This cover closes the top and front of a battery box on a robot's floor. Measured from the box's centre, two side walls, 109.5 mm high and 176 mm apart over their outer faces, end 145 mm ahead. The floor has two M4 threads 161 mm ahead and 60 mm to either side. A separate rear cover, taken off to change the battery, ends 30.5 mm behind the centre, and the two should meet there with a narrow gap. Leads rise vertically through the top, 52 mm ahead on the centre line, in a rubber grommet for a 26 mm hole in 1.5 mm sheet. It sees only hands and dust. One is made a year.

One sheet with two bends covers top and front and ends in its own foot: aluminium 5052-H32, laser cut and folded, with an inside radius of one thickness. The grommet settles the sheet at 1.5 mm.

The top lies on the side walls' upper edges and is 176 mm wide, flush with their outer faces. It ends 29.5 mm behind the centre, which leaves a 1 mm seam to the rear cover. The front drops just clear of the side walls' ends, 3.5 mm ahead of them, so the walls' length tolerance doesn't matter.

The foot is turned outwards and reaches 168 mm ahead, so a driver comes straight down on its two M4 screws. These are the only fastening; the side walls carry the rest. Rounded corners of 3 mm spare the hands.

The part in build123d (millimetres):

```python
"""Box cover."""

from build123d import *

CLEAR = {3: 3.4, 4: 4.5, 5: 5.5, 6: 6.6}
BOX_L, BOX_W, BOX_H, BOX_T, BOX_FOOT = 300, 176, 111, 1.5, 18
BOX_SPLIT, BOX_SEAM = -30, 1  # the rear of the cover comes off for the battery
COVER_HOLES = [(BOX_L / 2 + 11, s * 60) for s in (-1, 1)]
DUCT_X, DUCT_D = 52, 26  # cable holes in floor and cover
BOX_COVER, BATTERY_COVER = [([(x + BOX_SEAM / 2, BOX_H - BOX_T / 2), ((BOX_L - BOX_T) / 2, BOX_H - BOX_T / 2), ((BOX_L - BOX_T) / 2, BOX_T / 2), (BOX_L / 2 + BOX_FOOT, BOX_T / 2)], BOX_T)
                            for x in (BOX_SPLIT, -BOX_SPLIT)]


def holes(d, places):
    """Through holes along z."""
    with Locations(*places):
        Hole(d / 2)


def bent(shape):
    """The section of a bent sheet; the inside radius is one thickness."""
    line, t = shape
    with BuildSketch(Plane.XZ) as section:
        with BuildLine():
            FilletPolyline(*line, radius=1.5 * t)
        trace(line_width=t)
    return section.sketch


def cover_half(shape):
    with BuildPart() as part:
        extrude(bent(shape), BOX_W / 2, both=True)
        ends = part.edges().filter_by(Axis.Z).group_by(Axis.X)
        fillet(ends[0] + ends[-1], 3)
        holes(CLEAR[4], COVER_HOLES)
    return part.part


with BuildPart() as part:
    add(cover_half(BOX_COVER))
    holes(DUCT_D, [(DUCT_X, 0)])

result = part.part
```
